We need a floor for the drive compartment of a tracked stair climber, 60 a year. It spans the 330 mm between two steel side walls and joins them for good. The datum is the knee axle, which runs across the machine.

A removable hood closes against the floor's underside, on a plane 33 mm below and in front of the axle that rises 43.8 degrees toward the nose. Three M5 screws hold it here, 88 mm up that slope from the axle: one in the middle and one 145 mm to each side. An electronics box stands 10 mm above the same plane on two M5 screws, 40 mm up the slope and 25 mm either side of the middle.

Two 13 mm cables with their plugs on enter from the tail, through a bought split grommet for a 38 x 20 mm window. Its centre is 40 mm right of the middle and 6 mm above the axle; the wall's tail face is 101 mm behind the axle.

Stair nosings pass 50 mm below the axle under the tips of the track's cleats, and 43 mm below it where they fall between two cleats. The hood is vented, so rain gets in, level or tilted.

One sheet can do all of this: a sloping front for hood and box, a flat floor, and an upright back wall for the cables. I laser-cut it from 3 mm S235 and fold it twice, which needs no tooling and welds straight to the side walls.

The flat floor's underside lies 30 mm below the axle, so a nosing between two cleats still has 13 mm of room. The front bend has an inside radius of 12 mm, the rear one 3 mm. The back wall ends 28 mm above the axle, which leaves 12 mm of sheet over the grommet's window.

Water has to leave at any tilt. Six 10 mm drain holes therefore lie in two rows, one near each end of the flat floor. Nose-up on a stair the rear row drains it, and nose-down the front row.

The hood's three holes are 6.4 mm for clinched M5 nuts, so its screws go in from below. Two 7.1 mm holes take the standoffs under the electronics box.

The model, in CadQuery:

```python
"""Pan. The floor of the drive compartment, welded between its side walls.

The origin lies on the tail axle, in the middle of the machine, 750 mm behind the knee axle; x runs toward the tail, y up and z to the left."""

import math
import cadquery as cq

TRACK_Y = 210
BELT_PITCH = 8
TOOTH_H = 3.4
CORD = 0.686
KNEE, PULLEY = (-750, 0), (-908, 162)
ROLLER_R = 34
PULLEY_TEETH = 36
PULLEY_R = round(PULLEY_TEETH * BELT_PITCH / (2 * math.pi) - CORD, 2)
BEAM = (80, 40, 3)  # wide, high, wall
PLATE_T = 5
FRAME_Y = TRACK_Y - BEAM[0] / 2  # outer face of the side walls, from the middle
PAN_T, PAN_FLOOR, PAN_BACK, PAN_TOP, PAN_S = 3, -27, -652, 28, 100
DRAIN_D, DRAINS = 10, tuple((x, y) for x in (-745, -668) for y in (-145, 0, 145))  # in the pan's floor
HOUSING_H = (1, 127)
TIES = ((170, 6), (-25, 122))
HOUSING_SCREW_Y, PAN_SCREW_S = (-145, 0, 145), 88
TRACTION_SCREWS, TRACTION_FOOT_D = tuple((y, s) for s in (40, TIES[0][0]) for y in (-25, 25)), 7.1
PAN_ENTRY_AT = (40, 6)
CLINCH = {4: (5.4, 7.9, 2), 5: (6.4, 8.7, 2)}  # hole, body and height of self-clinching nuts
PAN_ENTRY = (38, 20)


def polar(radius, degrees, centre=(0, 0)):
    return centre[0] + radius * math.cos(math.radians(degrees)), centre[1] + radius * math.sin(math.radians(degrees))


def heading(a, b):
    return math.degrees(math.atan2(b[1] - a[1], b[0] - a[0]))


def tangent(a, b):
    """The heading of the tangent from circle a to circle b, each (x, y, r); r is negative where the path turns right."""
    return heading(a, b) - math.degrees(math.asin((b[2] - a[2]) / math.dist(a[:2], b[:2])))


NOSE_ANGLE = -tangent((*PULLEY, PULLEY_R - TOOTH_H), (*KNEE, ROLLER_R))
NOSE_ORIGIN = polar(ROLLER_R, 270 - NOSE_ANGLE, KNEE)


def nose(s, h):
    return polar(h, 90 - NOSE_ANGLE, polar(s, 180 - NOSE_ANGLE, NOSE_ORIGIN))


def knee(h, y):
    """The point at height y on the line that runs h above the nose."""
    return nose((y - nose(0, h)[1]) / math.sin(math.radians(NOSE_ANGLE)), h)


bottom = PAN_FLOOR - PAN_T
under, over = HOUSING_H[0], HOUSING_H[0] + PAN_T
half_width = FRAME_Y - PLATE_T
knee_outside, knee_inside = knee(under, bottom), knee(over, PAN_FLOOR)
back_outside, back_inside = (PAN_BACK + PAN_T, bottom), (PAN_BACK, PAN_FLOOR)

# The folded sheet
pan = (
    cq.Workplane("XY", origin=(0, 0, -half_width))
    .polyline([
        nose(PAN_S, under),
        knee_outside,
        back_outside,
        (PAN_BACK + PAN_T, PAN_TOP),
        (PAN_BACK, PAN_TOP),
        back_inside,
        knee_inside,
        nose(PAN_S, over),
    ])
    .close()
    .extrude(2 * half_width)
)
for corner, radius in (
    (knee_outside, 12 + PAN_T),
    (knee_inside, 12),
    (back_outside, 2 * PAN_T),
    (back_inside, PAN_T),
):
    pan = pan.edges(cq.selectors.NearestToPointSelector((*corner, 0))).fillet(radius)

# Screw holes in the nose; x runs up the slope and y to the left
nose_plane = cq.Plane(
    origin=(*nose(0, under), 0),
    xDir=(*polar(1, 180 - NOSE_ANGLE), 0),
    normal=(*polar(1, 90 - NOSE_ANGLE), 0),
)
housing_holes = (
    cq.Workplane(nose_plane)
    .pushPoints([(PAN_SCREW_S, y) for y in HOUSING_SCREW_Y])
    .circle(CLINCH[5][0] / 2)
    .extrude(PAN_T)
)
traction_holes = (
    cq.Workplane(nose_plane)
    .pushPoints([(s, y) for y, s in TRACTION_SCREWS[:2]])
    .circle(TRACTION_FOOT_D / 2)
    .extrude(PAN_T)
)

drains = (
    cq.Workplane("XZ", origin=(0, PAN_FLOOR, 0))
    .pushPoints(DRAINS)
    .circle(DRAIN_D / 2)
    .extrude(PAN_T)
)

# The opening for a split cable entry
window = (
    cq.Workplane("YZ", origin=(PAN_BACK, PAN_ENTRY_AT[1], -PAN_ENTRY_AT[0]))
    .rect(PAN_ENTRY[1], PAN_ENTRY[0])
    .extrude(PAN_T)
    .edges("|X")
    .fillet(2)
)

result = pan.cut(housing_holes).cut(traction_holes).cut(drains).cut(window)
```
